Close the front of the link between hip and thigh on a 36 kg walking robot. The link holds a drive and its cable; your part keeps hands and cloth out, and takes the knock when the robot falls on its hip. It carries no joint load.

Datum: centre of the hip roll output face, x down the leg, y sideways, z forward.
- The link's open edge lies at z = 23 as far as x = 48, then falls through 18 at x = 92 to 9 from x = 126. It is 76 mm wide at x = 8 and 98 from x = 92, with a round upper end at x = -37.
- M2.5 threads: (-26, ±15) and (38, ±30), at z = 23.
- The drive is 84 mm across, on an axis at z = -13, from x = 78 on.
- The link ends in a round flange, 91 mm across on the same axis, from x = 132 to 137. Your part wraps round it.
- The cable rises to about z = 19 near x = 20, and to about z = 30 near x = 78, where it turns into the drive's socket.
- The thigh turns past at x = 138.

The left and right links have the same edge and threads. We need 10,000 a year.

A fall puts the robot's weight on this shell, so I choose metal over plastic: aluminium A380, die-cast, trimmed and painted. Ten thousand a year justify the die for a double-curved shape.

The edge and the threads are symmetrical about y = 0. I keep the whole cover symmetrical, and one die serves both legs.

The wall is 3 mm. The crown rises to z = 37 and ends at 36 over the drive. The drive's top is at -13 + 42 = 29, which leaves 36 - 3 - 29 = 4 mm. Over the cable at the drive's socket there are 37 - 3 - 30 = 4 mm too. The link's flange comes closest: its top is at -13 + 45.5 = 32.5, which leaves 36 - 3 - 32.5 = 0.5 mm. The cover's end leans with its draft, from x = 136.8 at the edge to 136.5 at the crown, and so stops 1.2 to 1.5 mm short of the turning thigh.

Four bosses stand on the link's threads. Each has 2 mm of metal under the screw head, and the head sits in a recess so that cloth slides over it. The walls lean inward from the edge upward, so the die opens straight along z without slides.

The part in CadQuery (millimetres):

```python
"""Hip roll link cover."""

import math
import cadquery as cq

DRAFT = 1.5
LEAN = math.tan(math.radians(DRAFT))
CLEAR = {2.5: 2.9}
HIP_YAW_AHEAD = 25
JOINT_GAP = 1
FLANGE_DRAFT = 0.6
HIP_ROLL_FACE = 38
HIP_YAW_FACE = 138
SKIN = 3
NOSE = 37  # depth of the dome that closes the start
RIM = 23
# x, y0, y1, z0, z1, n, mid
ROWS = [(-37, -37, 37, -45, 31, 4, 23), (8, -38, 38, -50, 31, 4, 23), (48, -47, 47, -62, 35, 3.8, 23),
        (72, -48.5, 48.5, -62, 37, 3, 22), (92, -49, 49, -62, 37, 2.7, 18),
        (126, -49, 49, -61.5, 36, 2.1, 9), (142, -49, 49, -61.5, 36, 2.1, 9)]
BOSSES = [(-26, -15), (-26, 15), (38, -30), (38, 30)]


def loft_section(x, y0, y1, z0, z1, n, mid, slope):
    """The outline across X at x, above mid: y0 to y1 wide at height mid, up to z1 high. n: 2 an ellipse, 3 full, 6 nearly square. It leans in from mid by slope, the draft."""
    y, half, high = (y0 + y1) / 2, (y1 - y0) / 2, z1 - mid
    lean = min(slope * high, 0.6 * half)
    turns = [k * math.pi / 400 for k in range(401)]
    rise = [abs(math.sin(t)) ** (2 / n) if 0 < k < 400 else 0 for k, t in enumerate(turns)]
    fine = [cq.Vector(x, y + (half - lean * r) * math.copysign(abs(math.cos(t)) ** (2 / n), math.cos(t)), mid + high * r)
            for t, r in zip(turns, rise)]
    run = [0]
    for a, b in zip(fine, fine[1:]):
        run.append(run[-1] + (b - a).Length)
    points, i = [fine[0]], 0
    for k in range(1, 12):
        s = run[-1] * k / 12
        while run[i + 1] <= s:
            i += 1
        points.append(fine[i] + (fine[i + 1] - fine[i]) * ((s - run[i]) / (run[i + 1] - run[i])))
    points.append(fine[-1])
    ways = [cq.Vector(0, -lean, way * high).normalized() * (run[-1] / 12) for way in (1, -1)]
    arch = cq.Edge.makeSpline(points, tangents=ways, parameters=list(range(13)), scale=False)
    base = cq.Edge.makeLine(cq.Vector(x, y0, mid), cq.Vector(x, y1, mid))
    return cq.Wire.assembleEdges([arch, base])


def rounded(s, depth):
    """Rows that close the end s over depth with a dome."""
    x, y0, y1, z0, z1, n, mid = s
    y, out = (y0 + y1) / 2, []
    for f in (0.12, 0.2, 0.3, 0.4, 0.5, 0.6, 0.7, 0.8, 0.87, 0.93, 0.97, 0.99, 1):
        out.append((x + depth * (1 - math.sqrt(1 - f * f)), y + (y0 - y) * f, y + (y1 - y) * f,
                    mid + (z0 - mid) * f, mid + (z1 - mid) * f, n, mid))
    return out


def even(rows):
    """Rows at even steps, on curves that pass through the given ones and never overshoot them: a loft through uneven sections bulges."""
    steps = [math.hypot(b[0] - a[0], max(abs(v - u) for u, v in zip(a[1:5], b[1:5]))) for a, b in zip(rows, rows[1:])]
    rates = [[(v - u) / h for u, v in zip(a, b)] for a, b, h in zip(rows, rows[1:], steps)]
    slopes = [rates[0], *([2 * p * q / (p + q) if p * q > 0 else 0 for p, q in zip(a, b)] for a, b in zip(rates, rates[1:])), rates[-1]]
    out, count = [], min(max(round(sum(steps) / 15), 20), 40)
    for i in range(count):
        s, k = i * sum(steps) / (count - 1), 0
        while k < len(steps) - 1 and s > steps[k]:
            s, k = s - steps[k], k + 1
        t, h = s / steps[k], steps[k]
        out.append(tuple((1 + 2 * t) * (1 - t) ** 2 * a + t * (1 - t) ** 2 * h * p + t * t * (3 - 2 * t) * b + t * t * (t - 1) * h * q
                         for a, b, p, q in zip(rows[k], rows[k + 1], slopes[k], slopes[k + 1])))
    return out


def laid(rows, wall, past):
    inner = []
    for k, r in enumerate(rows):
        a, b = rows[max(k - 1, 0)], rows[min(k + 1, len(rows) - 1)]
        y0, y1, z0, z1 = (r[i] + wall * math.hypot(1, (b[i] - a[i]) / (b[0] - a[0])) * (1 if i % 2 else -1) for i in range(1, 5))
        inner.append((r[0], y0, y1, z0, z1, *r[5:]))
    first, last = inner[0], inner[-1]
    return even(rounded((first[0] + wall, *first[1:]), NOSE - wall) + inner[1:-1] + [(last[0] + past, *last[1:])])


def body(rows, wall=0.0, past=0.0):
    """A smooth solid along X through rows (x, y0, y1, z0, z1, n, mid), of which only what lies above mid; a dome closes its start.
    With wall: the room inside, which runs past the open end and below mid."""
    rows = [(*r[:6], r[6] - past) for r in laid(rows, wall, past)]
    near = [(rows[max(k - 1, 0)], rows[min(k + 1, len(rows) - 1)]) for k in range(len(rows))]
    steep = [min(math.hypot(1, max(abs(b[1] - a[1]), abs(b[2] - a[2])) / (b[0] - a[0])), 4) for a, b in near]
    return cq.Workplane(obj=cq.Solid.makeLoft([loft_section(*r, LEAN * s) for r, s in zip(rows, steep)]))


def peg(x, y, d, z0, z1, lean=LEAN):
    """A round boss or core pin: d across at its tip z0, widening with draft to z1."""
    return cq.Workplane(obj=cq.Solid.makeCone(d / 2, d / 2 + lean * (z1 - z0), z1 - z0, cq.Vector(x, y, z0), cq.Vector(0, 0, 1)))


def well(x, y, screw, floor, bottom, top):
    """The recess for a screw's head, with the hole for its shank."""
    return peg(x, y, 2 * screw + 0.5, floor, top).union(peg(x, y, CLEAR[screw], bottom, floor, 0.7 * LEAN))


def past_face(x, z):
    """All that lies past a flange's cast face, which has draft both ways from the parting at height z."""
    back = 150 * math.tan(math.radians(FLANGE_DRAFT))
    points = [(x, z), (x - back, z + 150), (x + 400, z + 150), (x + 400, z - 150), (x - back, z - 150)]
    return cq.Workplane("XZ").polyline(points).close().extrude(200, both=True)


end = past_face(HIP_YAW_FACE - JOINT_GAP, HIP_YAW_AHEAD - HIP_ROLL_FACE)
outer = body(ROWS).cut(end)
room = body(ROWS, SKIN, past=1.0).cut(end)
for x, y in BOSSES:
    outer = outer.cut(well(x, y, 2.5, RIM + 2, RIM - 1, 40))
    room = room.cut(peg(x, y, 8.5, RIM - 2, 40))

result = outer.cut(room, clean=False)
```
